This part joins a drone's rotor motor to its arm and houses the speed controller. Datum: where the motor's axis (z, up) crosses the arm tube's axis (x, outward).

- Arm tube: 28 mm outside, ends at x = -37, with a level 3 mm cross pin at x = -68.
- Motor: 39 mm flange at z = 18, four M3 on a 32 mm circle at 45 degrees. Its pilot is 20 mm across and 1 mm high. An 11 mm clip turns just below the pilot.
- Motor leads: a grommet for a 15 x 6.5 mm slot, 27.5 mm from the axis at -30 degrees.
- Supply leads: a 14 mm sleeve from the tube, at z = 2.
- Controller: 62 mm board, M3 at y = ±26. It is notched for the motor leads, and at each cover screw by a round-ended notch 9.2 mm wide that reaches in to 24.9 mm from the axis. Its 3 mm thermal pad is squeezed to 2.4 and must shed heat.
- Bottom cover: joint at z = -18, lip 65.7 mm across with an 11 mm gap at each screw, M3 at x = ±29.5.

Thrust reaches 50 N and torque 1.2 N m. We need 30,000 a year.

One piece has to be a tube socket, a motor seat, a heat sink and a housing. At 30,000 a year that is a die casting in A380, with a slide for the neck. Only the seats and holes are machined.

The drum is 70 mm across at its mid-plane and drafts 1 degree both ways. Its wall is about 1.5 mm at the lower rim and 2.4 mm near the top. The neck is 32 mm outside and flares into the drum. Its 28.2 mm bore leaves 0.1 mm of glue round the tube, and the cross pin sets the motor's angle.

The motor seat is 3 mm thick and takes the controller's heat through the pad. Two bosses 2.4 mm long set the pad's squeeze. The pilot's recess is 1.25 mm deep, so the motor sits on its flange and never on its 1 mm pilot. A 13 mm hole clears the turning clip. The casting is powder coated, with its seats masked.

CAD program (CadQuery, mm):

```python
"""Motor mount."""

from math import cos, radians, sin, tan
import cadquery as cq

PITCH = {3: 0.5, 4: 0.7}
CLEAR = {3: 3.4, 4: 4.5}
LEAD_IN = 0.5
PIN_GRIP = 0.03
DRAFT = 1
END_THREAD = 8
SOCKET_D = 32
SOCKET_BORE = 28.2
TUBE_PIN_D = 3
MOUNT_PIN_X = -68
POD_R, POD_H, POD_INNER_R, SEAT_T = 35, 18, 33.2, 3
NECK_MOUTH, NECK_FLOOR = -85, -37
NECK_FLARE = ((-50, 0), (-37, 1.8), (-25, 6.5))  # x; wider a side
POD_SCREW_R, POD_BOSS_D, POD_CABLE_Z, POD_CABLE_D = 29.5, 7, 2, 14  # an XT30 plug passes the neck
PHASE_R = 27.5
PHASE_ANGLE = -30
PHASE_WINDOW = (15, 6.5)
ESC_SCREW_R = 26
ESC_BOSS_D = 7
PAD_T = 3
PAD_GAP = 0.8 * PAD_T  # the thermal pad is squeezed by a fifth; the motor screws clear the board by 0.75
ESC_Z = POD_H - SEAT_T - PAD_GAP
MOTOR_BOLT_R = 16
MOTOR_PILOT_D = 20
MOTOR_PILOT_H = 1
MOTOR_RECESS_H = MOTOR_PILOT_H + 0.25  # the motor seats on its flange, not on its pilot or its lower bearing
BEARING_LIP_D = 13


def turned(point, angle):
    """A point in a plane, turned about the origin."""
    c, s = cos(radians(angle)), sin(radians(angle))
    return (point[0] * c - point[1] * s, point[0] * s + point[1] * c)


def around(points, angles):
    """The points repeated at each of the angles."""
    return [turned(p, a) for a in angles for p in points]


def both_sides(point):
    return [(point[0], -point[1]), point]


def slope(height, angle=DRAFT):
    return height * tan(radians(angle))


MOTOR_HOLES = around([(MOTOR_BOLT_R, 0)], (45, 135, 225, 315))
POD_HOLES = [(-POD_SCREW_R, 0), (POD_SCREW_R, 0)]
ESC_HOLES = both_sides((0, ESC_SCREW_R))


def spin(*corners):
    """Revolves a profile of (radius, z) corners about z."""
    return cq.Workplane("XZ").polyline(corners).close().revolve(360, (0, 0, 0), (0, 1, 0))


def mount_skin():
    """The outside of the motor mount: a drum and a neck that flares into it, drafted from the tube's mid-plane."""
    rim = POD_R - slope(POD_H)
    drum = (
        spin((0, -POD_H), (rim, -POD_H), (POD_R, 0), (rim, POD_H), (0, POD_H))
        .faces(">Z").edges("%CIRCLE").fillet(1.2)
    )
    neck_end = 8 - POD_R
    neck = (
        cq.Workplane("XY")
        .polyline([
            (NECK_MOUTH, 0),
            (NECK_MOUTH, SOCKET_D / 2),
            (neck_end, SOCKET_D / 2 + 0.5),
            (neck_end, 0),
        ])
        .close()
        .revolve(360, (0, 0, 0), (1, 0, 0))
    )
    sections = [
        cq.Workplane("YZ", origin=(x, 0, 0)).ellipse(SOCKET_D / 2 + wide, SOCKET_D / 2 - 0.2).val()
        for x, wide in NECK_FLARE
    ]
    return drum.union(neck).union(cq.Workplane(obj=cq.Solid.makeLoft(sections)))


def mount_room():
    """The room for the speed controller, open below, round the bosses for its screws and the pod cover's."""
    ceiling = POD_H - SEAT_T
    depth = POD_H + ceiling
    room = (
        spin((0, -POD_H), (POD_INNER_R, -POD_H), (POD_INNER_R - slope(depth, 1.5), ceiling), (0, ceiling))
        .faces(">Z").edges("%CIRCLE").fillet(1)
    )
    length, width = 2 * POD_BOSS_D - 1, POD_BOSS_D - 1
    grow = 2 * slope(depth, 1.5)
    boss = (
        cq.Workplane("XY", origin=(POD_SCREW_R + POD_BOSS_D / 2, 0, -POD_H))
        .slot2D(length, width)
        .workplane(offset=depth)
        .slot2D(length + grow, width + grow)
        .loft()
    )
    room = room.cut(boss).cut(boss.rotate((0, 0, 0), (0, 0, 1), 180))
    room = (
        room.edges()
        .filter(
            lambda e: e.BoundingBox().zlen > POD_H
            and abs(e.positionAt(0.5).y) > 1
            and abs(e.positionAt(0.5).x) > POD_SCREW_R + 1
        )
        .fillet(0.8)
    )
    for x, y in ESC_HOLES:
        room = room.cut(
            cq.Workplane(
                obj=cq.Solid.makeCone(ESC_BOSS_D / 2 - 0.3, ESC_BOSS_D / 2, PAD_GAP, cq.Vector(x, y, ESC_Z))
            )
        )
    return room


seat = cq.Workplane("XY", origin=(0, 0, POD_H))
mouth = cq.Workplane("YZ", origin=(NECK_MOUTH, 0, 0))
rim_face = cq.Workplane("XY", origin=(0, 0, -POD_H))

part = mount_skin().cut(mount_room())

# The tube's socket, the cable's way and the tube's pin
part = (
    part.copyWorkplane(mouth).circle(SOCKET_BORE / 2).cutBlind(NECK_FLOOR - NECK_MOUTH)
    .faces("<X").edges(cq.selectors.RadiusNthSelector(0)).chamfer(LEAD_IN)
    .copyWorkplane(cq.Workplane("YZ"))
    .pushPoints([(0, POD_CABLE_Z)]).circle(POD_CABLE_D / 2).cutBlind(NECK_FLOOR)
    .copyWorkplane(cq.Workplane("XZ", origin=(0, -POD_R, 0)))
    .pushPoints([(MOUNT_PIN_X, 0)]).circle((TUBE_PIN_D - PIN_GRIP) / 2).cutBlind(-2 * POD_R)
)

# The motor's seat, with the way for the motor's leads
part = (
    part.copyWorkplane(seat).circle(MOTOR_PILOT_D / 2).cutBlind(-MOTOR_RECESS_H)
    .copyWorkplane(seat).circle(BEARING_LIP_D / 2).cutBlind(-SEAT_T)
    .copyWorkplane(seat).pushPoints(MOTOR_HOLES).circle(CLEAR[3] / 2).cutBlind(-SEAT_T)
    .copyWorkplane(seat).pushPoints([turned((PHASE_R, 0), PHASE_ANGLE)])
    .slot2D(*PHASE_WINDOW, PHASE_ANGLE + 90).cutBlind(-SEAT_T)
    .copyWorkplane(seat).pushPoints(ESC_HOLES).circle(3 / 2).cutBlind(-(SEAT_T + PAD_T))
)

# Blind tapped holes, with the tap drill's run-out
part = (
    part.copyWorkplane(rim_face).pushPoints(POD_HOLES).circle(3 / 2).cutBlind(END_THREAD)
    .copyWorkplane(rim_face).pushPoints(POD_HOLES).circle((3 - PITCH[3]) / 2).cutBlind(END_THREAD + 3 * PITCH[3])
)

result = part
```
